A drone's tail cone slides onto a carbon tube, which this ring holds in the fuselage's rear end. Coordinates in mm: x from centre, y aft, z up.

- The fuselage ends at y 1215: half width 53, z 208 to 342, skin 1.5. At y 1172, where a frame stands, it is about 57, and z 203 to 347.
- Tube 50 outside, 46 inside, axis at x 0, z 273; it stands 85 out of the joint and mustn't slip inward.
- A 6 by 32 pin at z 322 stops roll. It projects 18 and is set with the cone in place.
- Latch catches at x ±40: screws at y 1211, z 277 and 287. The latches reach forward to y 1204, between z 270 and 294, and pull 90 N each.
- An aerial socket comes through the crown at y 1185, with a lead forward.
- Cooling air and keel water must pass.
- Landing: 94 N m at the joint. 150 a year.

The tube's moment has to reach a thin skin, so I hold the tube at two places and spread each over a bulkhead. The hubs are 12 long, but a shoulder leaves the front one only 11 of bore, so the middles of the two bores are 30 apart: 94 N m becomes a couple of about 3.1 kN, or 5.6 MPa on the front hub's bore. The bulkheads are 2.5 thick and stand at the ring's two ends. A 1.2 band between them bonds to the skin.

The bore is 50.3 for epoxy. Its first millimetre is only 46, a shoulder on which the tube stops. The roll pin gets a loose hole of 6.4 in a 12 boss, because it is potted with the cone fitted.

Pockets with screw bosses take the catches. Four air holes pierce each bulkhead, a 7 mm drain runs along the keel, and the aerial and its lead have holes of their own. So many features in one thin piece call for sintering, in PA12.

The part in CadQuery (millimetres):

```python
"""Front joint ring. Holds the carbon spigot, which carries the tail's loads."""

import math
import cadquery as cq

BOND = 0.15  # bond line
SEAM = 0.09  # half the bond line between two half shells
SKIN = 1.5
LINING = SKIN + BOND
PLY = 4
FAR = 400  # reach of a cut that goes right through
FULLNESS, EGG, DRAFT = 2.3, 0.1, 0.05
HULL = [(4, 9, 227, 251), (30, 34, 212, 286), (70, 60, 197, 314), (130, 91, 180, 340), (220, 122, 164, 368),
        (330, 135, 155, 391), (450, 132, 152, 404), (600, 121, 153, 407), (750, 103, 159, 397), (900, 85, 172, 380),
        (1050, 67, 189, 360), (1215, 53, 208, 342), (1400, 44, 223, 324), (1600, 37, 230, 314), (1800, 34, 236, 310)]
JOINT_Y = 1215
AFT_FRAME_Y = 1168
DRAIN = 7
AERIALS = [(541, 412), (792, 398), (1185, 350)]  # y, and the height of the seat: front helix, rod, rear helix
SMA_HOLE = 6.5
SPIGOT_TUBE = (50, 46)
RING_Y, RING_BAND, RING_PLATE, RING_HUB = AFT_FRAME_Y + PLY + BOND, 1.2, 2.5, (1.5, 12)  # the far end of this ring; thickness of band and bulkheads; a hub's wall and length
CLOCK_PIN = (6, 32)
CLOCK_Z = 322
CLOCK_OUT = 18
AIR_HOLES = [(17, 234, 21), (19, 313, 16)]  # x, z and diameter, on each side
CONE_LATCH = (40, 1235, 282)
LATCH_POCKET = (-47, 31, 12)
LATCH_HOOK = 17
CATCH_HOLES = (7, 5)
LATCH_PILOT = (2.3, 9.2)
PUSHER_Z = 273


def fair(rows, at):
    """The row at a station, on smooth curves through the given rows."""
    steps = [b[0] - a[0] for a, b in zip(rows, rows[1:])]
    k = min(max(sum(r[0] <= at for r in rows) - 1, 0), len(rows) - 2)
    t, row = (at - rows[k][0]) / steps[k], []
    for column in list(zip(*rows))[1:]:
        rates = [(b - a) / h for a, b, h in zip(column, column[1:], steps)]
        inner = [(p * g + q * h) / (h + g) for p, q, h, g in zip(rates, rates[1:], steps, steps[1:])]
        slopes = [2 * rates[0] - inner[0], *inner, 2 * rates[-1] - inner[-1]]
        a, b, p, q = column[k], column[k + 1], slopes[k] * steps[k], slopes[k + 1] * steps[k]
        row.append((1 + 2 * t) * (1 - t) ** 2 * a + t * (1 - t) ** 2 * p + t * t * (3 - 2 * t) * b + t * t * (t - 1) * q)
    return row


def spaced(a, b, count):
    """Values from a to b."""
    return [a + (b - a) * k / (count - 1) for k in range(count)]


def spline(points):
    return cq.Edge.makeSpline(points, parameters=list(range(len(points))))


def hull_spot(rows, y, turn):
    """A point on the left side of an egg-section body: turn is 0 at the crown and pi at the keel."""
    half, keel, crown = fair(rows, y)
    radius = (abs(math.sin(turn)) ** FULLNESS + abs(math.cos(turn)) ** FULLNESS) ** (-1 / FULLNESS)
    s, c = radius * math.sin(turn), radius * math.cos(turn)
    return cq.Vector(half * s * (1 - EGG * c), y, (keel + crown) / 2 + (crown - keel) / 2 * c * (1 - DRAFT * s))


def hull_normal(rows, y, turn):
    along = hull_spot(rows, y + 0.1, turn) - hull_spot(rows, y - 0.1, turn)
    return (hull_spot(rows, y, turn + 0.01) - hull_spot(rows, y, turn - 0.01)).cross(along).normalized()


def hull_inside(rows, y, turn, inset):
    """The point of the section at y that lies inset under the skin."""
    normal = hull_normal(rows, y, turn)
    across = cq.Vector(normal.x, 0, normal.z)
    return hull_spot(rows, y, turn) - across * (inset / across.Length**2)


def hull_points(rows, y, inset=0.0):
    points = [hull_inside(rows, y, turn, inset) for turn in spaced(0, math.pi, 17)]
    return [cq.Vector(0, y, points[0].z), *points[1:-1], cq.Vector(0, y, points[-1].z)]


def both_sides(points):
    return cq.Wire.assembleEdges([spline(points), spline([cq.Vector(-p.x, p.y, p.z) for p in points])])


def hull(rows, y0, y1, inset=0.0, step=30):
    """The solid body from y0 to y1, inset under its skin."""
    stations = spaced(y0, y1, max(round(abs(y1 - y0) / step), 3) + 1)
    return cq.Workplane(obj=cq.Solid.makeLoft([both_sides(hull_points(rows, y, inset)) for y in stations]))


def on_joint_axis(d, y0, y1, x=0.0, z=PUSHER_Z):
    return cq.Workplane("XZ", origin=(x, y0, z)).circle(d / 2).extrude(y0 - y1)


y0, y1, (d, length), bore = RING_Y, JOINT_Y - SEAM, CLOCK_PIN, SPIGOT_TUBE[0] + 2 * BOND
pin_end = JOINT_Y + CLOCK_OUT - length
plates = (y0, y1 - RING_PLATE)
wall, hub_length = RING_HUB

# the latches' pockets and the pilot holes of their catches
latch = cq.Workplane(cq.Plane(origin=CONE_LATCH, xDir=(0, -1, 0), normal=(1, 0, 0)))
room_x = (LATCH_POCKET[0] + LATCH_POCKET[1]) / 2
room_size = (LATCH_POCKET[1] - LATCH_POCKET[0], 2 * LATCH_POCKET[2])
catch_spots = [(LATCH_HOOK + CATCH_HOLES[0], side * CATCH_HOLES[1]) for side in (-1, 1)]
room = latch.center(room_x, 0).rect(*room_size).extrude(40).edges("|X").fillet(3)
pilots = latch.workplane(offset=-LATCH_PILOT[1]).pushPoints(catch_spots).circle(LATCH_PILOT[0] / 2).extrude(LATCH_PILOT[1] + 1)
pocket = latch.workplane(offset=-2).center(room_x, 0).rect(room_size[0] + 3, room_size[1] + 3).extrude(42)
seats = latch.workplane(offset=-LATCH_PILOT[1] - 1.5).pushPoints(catch_spots).circle(7.5 / 2).extrude(LATCH_PILOT[1] + 1.5)

# a band under the skin, and two bulkheads whose hubs hold a tube
cavity = hull(HULL, y0 - 1, y1 + 1, LINING + RING_BAND)
for y in plates:
    cavity = cavity.cut(cq.Workplane("XY").box(FAR, RING_PLATE, 2 * FAR, centered=(True, False, True)).translate((0, y, 0)))
for ends in ((y0, y0 + hub_length), (y1 - hub_length, y1)):
    cavity = cavity.cut(on_joint_axis(bore + 2 * wall, *ends))
cavity = cavity.cut(on_joint_axis(d + 6, pin_end - 2, y1, z=CLOCK_Z))
for piece in (pocket, seats):
    cavity = cavity.cut(piece).cut(piece.mirror("YZ"))
part = hull(HULL, y0, y1, LINING).cut(cavity)

# holes for the cooling air, and a drain
for x, z, diameter in AIR_HOLES:
    for side in (-1, 1):
        for y in plates:
            part = part.cut(on_joint_axis(diameter, y - 1, y + RING_PLATE + 1, side * x, z))
keel = [cq.Vector(0, y, fair(HULL, y)[1] + LINING) for y in (y0 - 2, y1 + 2)]
fall = keel[1] - keel[0]
part = part.cut(cq.Workplane(cq.Plane(origin=keel[0], xDir=(1, 0, 0), normal=fall)).circle(DRAIN / 2).extrude(fall.Length))

for piece in (room, pilots):
    part = part.cut(piece).cut(piece.mirror("YZ"))

# the spigot stops on a shoulder
part = part.cut(on_joint_axis(bore, y0 + 1, JOINT_Y)).cut(on_joint_axis(SPIGOT_TUBE[1], y0 - 1, JOINT_Y))
# the pin is potted with the cone in place
part = part.cut(on_joint_axis(d + 0.4, pin_end, JOINT_Y, z=CLOCK_Z))
# the rear aerial and its lead
part = part.cut(cq.Workplane("XY", origin=(0, AERIALS[2][0], CLOCK_Z)).circle((SMA_HOLE + 2) / 2).extrude(FAR - CLOCK_Z))
part = part.cut(on_joint_axis(10, y0 - 1, y0 + RING_PLATE + 1, z=CLOCK_Z))

result = part
```
